- This is the fixed guide inside a robot's height-adjustable column.
- Datum: top of the base plate, on the column's axis; mm.
- It stands on a 25 thick plate, held by four M8x40 screws from below at (±27, ±27).
- The column round it is 78 square inside. At its highest setting its lower end is 326 up. At its lowest, the flange on its top must stop on the post, 576 up.
- The column runs on round pads, 54 across with a 10 peg, at two levels on all four sides. Pad and shim need 4 a side.
- Inside, a spiral cord 53.5 across must move freely. It enters at the front, 12 off the middle and 13 up, through a grommet for a 14 hole.
- Load: the robot's arms bend it with 110 N m in any direction, and a push adds 50 N, 1,196 up.
- Indoors; 200 a year.

The section is constant over the whole height, so a sawn 6063 extrusion suits. Taking 4 mm a side from the column's 78 leaves a 70 mm square, and the stop sets the length at 576 mm.

The pads should stand as far apart as they can. Above 326 mm plus their radius, and below the post's top, that puts them at 358 and 546 mm. An upper pad then takes (110 + 50 x 0.838) / 0.188 = 810 N, or about 0.4 MPa. Their pegs press into 10 mm holes.

Walls are 4 mm thick. Counted as a plain box they have 22,000 mm³ of section modulus, so the 110 + 50 x 1.196 = 170 N m at the foot gives about 8 MPa. The corners are thickened round four screw ports, which are tapped M8 for 20 mm; the screws reach 15 mm in. The thick corners' inner edges are rounded by 5 mm, which leaves a clear circle of 60.7 mm for the 53.5 mm coil.

The part in build123d (millimetres):

```python
"""Post."""

import math
from build123d import *

CUT = Mode.SUBTRACT


def grid(us, vs):
    return [(u, v) for u in us for v in vs]


def both(v):
    return (-v, v)


POST_W, POST_WALL, POST_H, POST_PORTS = 70, 4, 576, grid(both(27), both(27))  # fixed guide inside the column
PAD_PEG = 10
PAD_LEVELS = (358, 546)
LEAD_HOLE = 14
FOOT_LEAD = (12, 13)


def corners(points):
    """Edges round (u, v) points; a third value rounds that corner, or chamfers it if negative."""
    ends = []
    for k, (u, v, *size) in enumerate(points):
        here = Vector(u, v)
        a, b = ((Vector(*points[j % len(points)][:2]) - here).normalized() for j in (k - 1, k + 1))
        size, half = size[0] if size else 0, math.radians(a.get_angle(b)) / 2
        back = size / math.tan(half) if size > 0 else -size
        crown = here + (a + b).normalized() * (size / math.sin(half) - size) if size > 0 else None
        ends.append((here + a * back, crown, here + b * back))
    edges = []
    for (start, crown, end), after in zip(ends, ends[1:] + ends[:1]):
        if crown is not None:
            edges.append(Edge.make_three_point_arc(start, crown, end))
        elif (end - start).length > 1e-6:
            edges.append(Edge.make_line(start, end))
        if (after[0] - end).length > 1e-6:
            edges.append(Edge.make_line(end, after[0]))
    return edges


def outline(points):
    return Face(Wire(corners(points)))


ACROSS = {"x": Plane.YZ, "y": Plane.XZ, "z": Plane.XY}  # sketches are in (y, z), (x, z) and (x, y)
WAY = {"+x": Vector(1, 0, 0), "-x": Vector(-1, 0, 0), "+y": Vector(0, 1, 0), "-y": Vector(0, -1, 0), "+z": Vector(0, 0, 1), "-z": Vector(0, 0, -1)}


def pad(sketches, axis, a, b, mode=Mode.ADD):
    """Extrudes one sketch, or several, along an axis from a to b."""
    faces = [Pos(WAY["+" + axis] * min(a, b)) * (ACROSS[axis].location * s) for s in (sketches if isinstance(sketches, list) else [sketches])]
    extrude(faces, abs(b - a), dir=WAY["+" + axis], mode=mode)


def section_of(profile):
    return Plane.XZ.location * outline([(d / 2, *rest) for d, *rest in profile])


def spun(profile):
    return Solid.revolve(section_of(profile), 360, Axis.Z)


def spots(way, level, points=((0, 0),), x=None):
    """Places on the face that looks that way."""
    origins = [ACROSS[way[1]].from_local_coords(p) + WAY["+" + way[1]] * level for p in points]
    return [Plane(o, WAY[x] if x else ACROSS[way[1]].x_dir, WAY[way]).location for o in origins]


def spot(way, level, point=(0, 0), x=None):
    return spots(way, level, [point], x)[0]


def sink(places, profile):
    tool = spun(profile)
    add([p * tool for p in places], mode=CUT)


def holes(places, d, depth, lead=0):
    sink(places, [(0, 0), *([(d + 2 * lead, 0), (d, -lead)] if lead else [(d, 0)]), (d, -depth), (0, -depth)])


def post_section():
    h, k = POST_W / 2, POST_W / 2 - POST_WALL
    corner = [(k, 20, 1), (20, 20, 5), (20, k, 1)]
    return [(h, -h, 3), (h, h, 3), (-h, h, 3), (-h, -h, 3)], [quartered(corner), *(port(at, 6.8) for at in POST_PORTS)]


def pad_places():
    return [Rot(0, 0, 90 * k) * spot("+x", POST_W / 2, (0, z)) for k in range(4) for z in PAD_LEVELS]


def quartered(points):
    return [(u * c - v * s, u * s + v * c, r) for c, s in ((1, 0), (0, 1), (-1, 0), (0, -1)) for u, v, r in points]


def port(at, d):
    """A round screw port in a profile."""
    return [(at[0] + u * d / 2, at[1] + v * d / 2, d / 2) for u, v in ((-1, -1), (1, -1), (1, 1), (-1, 1))]


def profile_bar(cut, length):
    pad(outline(cut[0]), "z", 0, length)
    pad([outline(h) for h in cut[1]], "z", 0, length, CUT)


with BuildPart() as p:
    profile_bar(post_section(), POST_H)
    holes(spots("-z", 0, POST_PORTS), 8, 20)
    holes(pad_places(), PAD_PEG, POST_WALL + 1)
    holes([spot("-y", -POST_W / 2, FOOT_LEAD)], LEAD_HOLE, POST_WALL + 1)

result = p.part
```
